A gas cylinder stands in a 205 mm round hole in the cart's 1 mm steel floor. The floor needs stiffening in front of the hole and behind it, with one piece for both places: 40,000 a year.

Take the hole's centre and the floor's underside as datum. The upright panels that stand on the floor are screwed to it along lines 188 mm to the left and 191 mm to the right. In front, a finger opening begins 156 mm from the centre. The floor's own flanges reach 23 mm down, and nothing may hang lower.

The front piece also holds the cylinder's clamp: an M6 wing screw that points at the centre, 10 mm below the underside, in a flat-head rivet nut (9 mm finished hole). Each piece takes 85 N from a full cylinder, and three times that when it is set down hard. Rain gets in.

A flat strip would add little stiffness, and only 23 mm of height is free, so the rib is a folded hat section: 1 mm mild steel, 20 mm high and 26 mm across the channel, with 11 mm flanges to weld to the floor. It is powder coated after welding.

At 360 mm it nearly fills the 379 mm between the panels' screw lines. Taken as a beam over that length, 85 N in the middle gives 85 × 360 / 4 = 7,650 N·mm. On a section modulus of about 500 mm³, with the bends rounded and the hole at mid-length taken out, that is 15 MPa, or 46 MPa when the cylinder is set down hard.

Overall width is 48 mm, which fits between the hole's edge and the finger opening. A 9.2 mm hole goes through both webs at mid-length, 10 mm below the floor: the near one takes the rivet nut with room for the coat, and the M6 screw passes through the far one. The rear rib has the same holes, so one blank serves both.

The part in FreeCAD (millimetres):

```python
"""Base rib. A pair stiffens the base under the full cylinder. The wing screw in the front one presses the foot ring against the far side of its hole. The origin is the rib's middle on the floor's underside, 128.5 mm in front of the hole's centre or behind it."""

import FreeCAD as App
import Part
from FreeCAD import Vector

T = 1
NUT_HOLE = {4: 6, 5: 7, 6: 9}
COATED_HOLE = {d: hole + 0.2 for d, hole in NUT_HOLE.items()}  # for rivet nuts in powder-coated pieces, with room for the coat
RIB_L = 360
RIB_W = 26
RIB_H = 20
RIB_FLANGE = 11

y, edge, low = RIB_W / 2 - T, RIB_W / 2 + RIB_FLANGE, T - RIB_H
line = [(edge, 0), (y, 0), (y, low), (-y, low), (-y, 0), (-edge, 0)]
other = [(edge, -T), (y + T, -T), (y + T, -RIB_H), (-y - T, -RIB_H), (-y - T, -T), (-edge, -T)]
inside = [other[1], line[2], line[3], other[4]]
outside = [line[1], other[2], other[3], line[4]]

points = [Vector(-RIB_L / 2, *p) for p in line + other[::-1]]
profile = Part.Face(Part.makePolygon(points + points[:1]))
rib = profile.extrude(Vector(RIB_L, 0, 0))
for corners, r in ((inside, T), (outside, 2 * T)):
    bends = [min(rib.Edges, key=lambda e: e.CenterOfMass.distanceToPoint(Vector(0, *p))) for p in corners]
    rib = rib.makeFillet(r, bends)

hole = Part.makeCylinder(COATED_HOLE[6] / 2, 2 * RIB_W, Vector(0, -RIB_W, -RIB_H / 2), Vector(0, 1, 0))

result = rib.cut(hole)
Part.show(result)
```
